To give a bicycle multi-tool an 8 mm hex key, this piece slips over its 6 mm key and must pull off by hand. The key measures 5.96 mm across flats and about 6.9 mm across corners, has 20 mm of straight shank, and carries a notch round its corners, 6.3 mm in diameter and 0.8 mm wide, centred 13 mm from the tip. An open ring of 0.5 mm spring wire, 6.2 mm inside when free, must sit in the piece, be spread by the corners and click into that notch. It transmits 20 N m to 8 mm sockets as a key to ISO 2936, never over size, in wet conditions; 100,000 a year.

The key bottoms in a hexagonal socket 16 mm deep and 6.05 mm across flats. That puts the notch 3 mm inside the mouth, where the ring's groove is turned.

Spread over the corners, the ring reaches 7.9 mm outside, so the groove is 8.2 mm in diameter. The round body is 9.6 mm across to leave 0.7 mm of wall there.

The outer hexagon is 8 mm long and 7.96 mm across flats, still under 8 mm when plated. The socket runs 5 mm into it, which keeps the whole piece to 19 mm but leaves walls of 0.95 mm. As a thin tube, that section sees 20,000 / (2 x 42.5 x 0.95) = about 250 MPa, which hardened 42CrMo4 carries. The key's corners also wedge these walls apart, which is to be tested.

Cold forming makes the socket and hexagon together. A lead of about 0.8 mm at the tip finds the screw, and chrome plating resists rain.

The part in CadQuery (millimetres):

```python
"""Adapter. Mouth on z = 0."""

import math

import cadquery as cq

CHAMFER = 0.3  # outer edge of the mouth
ADAPTER_D, ADAPTER_ROUND, ADAPTER_L, ADAPTER_AF, ADAPTER_LEAD = 9.6, 11, 19, 7.96, 1  # its hexagon is still under 8 when plated
ADAPTER_SOCKET, ADAPTER_DEPTH = 6.05, 16  # the 6 mm key bottoms in it
GROOVE_AT, GROOVE_W, GROOVE_D = 3, 0.7, 8.2


def adapter_profile():
    r = ADAPTER_D / 2
    return [(0, 0), (r - CHAMFER, 0), (r, CHAMFER), (r, ADAPTER_L - ADAPTER_LEAD), (r - ADAPTER_LEAD, ADAPTER_L), (0, ADAPTER_L)]


def over_corners(across_flats):
    return across_flats / math.cos(math.pi / 6)


grooved = True

adapter = cq.Workplane("XZ").polyline(adapter_profile()).close().revolve(360, (0, 0, 0), (0, 1, 0))

around_hexagon = (
    cq.Workplane("XY", origin=(0, 0, ADAPTER_ROUND))
    .circle(ADAPTER_D)
    .polygon(6, over_corners(ADAPTER_AF))
    .extrude(ADAPTER_L)
)
socket = cq.Workplane("XY").polygon(6, over_corners(ADAPTER_SOCKET)).extrude(ADAPTER_DEPTH)
adapter = adapter.cut(around_hexagon).cut(socket)

if grooved:
    groove = cq.Workplane("XY", origin=(0, 0, GROOVE_AT - GROOVE_W / 2)).circle(GROOVE_D / 2).extrude(GROOVE_W)
    adapter = adapter.cut(groove)

result = adapter
```
